In a toy gearbox this compound gear passes the motor's drive on at 4:1 and turns freely on a fixed upright 2 mm pin. Heights are from the floor under the toy: an acetal pinion of 10 teeth, module 0.5 and profile shift +0.3, standing from 51.6 to 56 on an axis 12.5 away, drives it, and it drives an acetal wheel of 40 teeth, module 0.5 and shift -0.3, from 58 to 60.6 and also 12.5 away, at 4:1 again. Fixed shelves at 51.7 and 62.3 limit it endways; it turns at about 480 rpm with 11 mN m, and up to 37 mN m when the motor stalls, in grease, and 100,000 are needed a year.

Both ratios are 4:1 at 12.5 centres, which gives a 40-tooth wheel and a 10-tooth pinion of module 0.5, moulded as one. Both neighbours are acetal, so this gear is nylon: unlike plastics wear less on each other.

The wheel's teeth stand from 52.5 to 54.9, within the driving pinion's length. Its web is thinned to 1.5. The pinion runs from 56.5 to 62 and overlaps the driven wheel by about 1.5 at each end, so end play never shortens the contact. At stall its teeth carry 37 / 2.5 = 15 N.

A collar 6.5 across joins the two. It ends 1.5 below the driven wheel, whose teeth reach closer to the axis than the collar's edge.

The bore is 2.15, a running fit on the pin. A hub of 5.4 bears on the lower shelf at a small radius, which keeps drag low. End play is 0.3 at each end.

The part in FreeCAD (millimetres):

```python
"""Middle gear."""

import math
import FreeCAD as App
import Part
from FreeCAD import Vector


def cos(angle):
    return math.cos(math.radians(angle))


def tan(angle):
    return math.tan(math.radians(angle))


UP = Vector(0, 0, 1)
DOWN = Vector(0, 0, -1)
DRAFT = 0.6
THIN = 1.5  # wall of the small mouldings
SHAFT = 2
PRESS = 0.02
RUN = 0.15
HUB = 5.4
MODULE = 0.5
BACKLASH = 0.12
PINION_TEETH = 10
WHEEL_TEETH = 40
PINION_SHIFT = 0.3
PINION_TIP = 1.2
WHEEL_TIP = 0.7
MIDDLE_Z, MIDDLE_WHEEL_Z, MIDDLE_TOP = 52, (52.5, 54.9), 62
MAIN_Z = 57.5


def peg(at, d, h, way=UP, draft=DRAFT):
    """A round boss or hole, d across where it starts, that narrows along way."""
    if draft:
        return Part.makeCone(d / 2, d / 2 - h * tan(draft), h, Vector(*at), way)
    return Part.makeCylinder(d / 2, h, Vector(*at), way)


def turned(points):
    """A profile of (radius, height) revolved about z."""
    corners = [Vector(r, 0, z) for r, z in points]
    profile = Part.Face(Part.makePolygon(corners + corners[:1]))
    return profile.revolve(Vector(0, 0, 0), UP, 360)


def half_tooth(r, module, teeth, shift):
    """Half the angle, in radians, that a 20 degree involute tooth takes at the radius r."""
    pressure = math.radians(20)
    there = math.acos(min(1, module * teeth / 2 * math.cos(pressure) / r))
    return (math.pi / 2 + 2 * shift * math.tan(pressure) - BACKLASH / 2) / teeth + math.tan(pressure) - pressure - math.tan(there) + there


def flank(module, teeth, shift, tip):
    """Root, foot, middle and tip of a flank, as (radius, half angle)."""
    pitch = module * teeth / 2
    root, top = pitch + module * (shift - 1.25), pitch + module * tip
    foot = max(root, pitch * cos(20))
    return [(r, half_tooth(r, module, teeth, shift)) for r in (root, foot, (foot + top) / 2, top)]


def toothed(side, teeth, z, start=0):
    """A face at height z with teeth that have this flank; the first points start degrees from +x."""
    def point(k, r, angle):
        angle += math.radians(start + 360 * k / teeth)
        return Vector(r * math.cos(angle), r * math.sin(angle), z)

    outline = []
    for k in range(teeth):
        rising, falling = ([point(k, r, way * angle) for r, angle in side] for way in (-1, 1))
        root, foot, middle, top = falling
        if side[1][0] > side[0][0]:
            outline.append(Part.LineSegment(rising[0], rising[1]))
        outline.append(Part.Arc(*rising[1:]))
        outline.append(Part.LineSegment(rising[-1], top))
        outline.append(Part.Arc(top, middle, foot))
        if side[1][0] > side[0][0]:
            outline.append(Part.LineSegment(foot, root))
        outline.append(Part.LineSegment(root, point(k + 1, side[0][0], -side[0][1])))
    return Part.Face(Part.Wire([curve.toShape() for curve in outline]))


def pinion_teeth(z0, z1, module=MODULE):
    side = flank(module, PINION_TEETH, PINION_SHIFT, PINION_TIP)
    return toothed(side, PINION_TEETH, z0).extrude(Vector(0, 0, z1 - z0))


def wheel_teeth(z0, z1):
    """A toothed rim on a thinner web."""
    side = flank(MODULE, WHEEL_TEETH, -PINION_SHIFT, WHEEL_TIP)
    rim = toothed(side, WHEEL_TEETH, z0, 180 / WHEEL_TEETH).extrude(Vector(0, 0, z1 - z0))
    return rim.cut(peg((0, 0, z1), MODULE * WHEEL_TEETH - 4.4, z1 - z0 - THIN, DOWN, 3))


def shaft_bore(z0, z1, d=SHAFT - PRESS):
    """A bore with a lead-in at each end: tight on a knurled shaft, unless d gives it play."""
    r = d / 2
    return turned([(0, z0), (r + 0.2, z0), (r, z0 + 0.4), (r, z1 - 0.4), (r + 0.2, z1), (0, z1)])


gear = wheel_teeth(*MIDDLE_WHEEL_Z).multiFuse([
    peg((0, 0, MIDDLE_Z), HUB, 1, draft=0),
    peg((0, 0, MIDDLE_WHEEL_Z[0]), 6.5, MAIN_Z - MIDDLE_WHEEL_Z[0] - 1),
    pinion_teeth(MAIN_Z - 1, MIDDLE_TOP),
]).removeSplitter()
gear = gear.cut(shaft_bore(MIDDLE_Z, MIDDLE_TOP, SHAFT + RUN))

result = gear
Part.show(result)
```
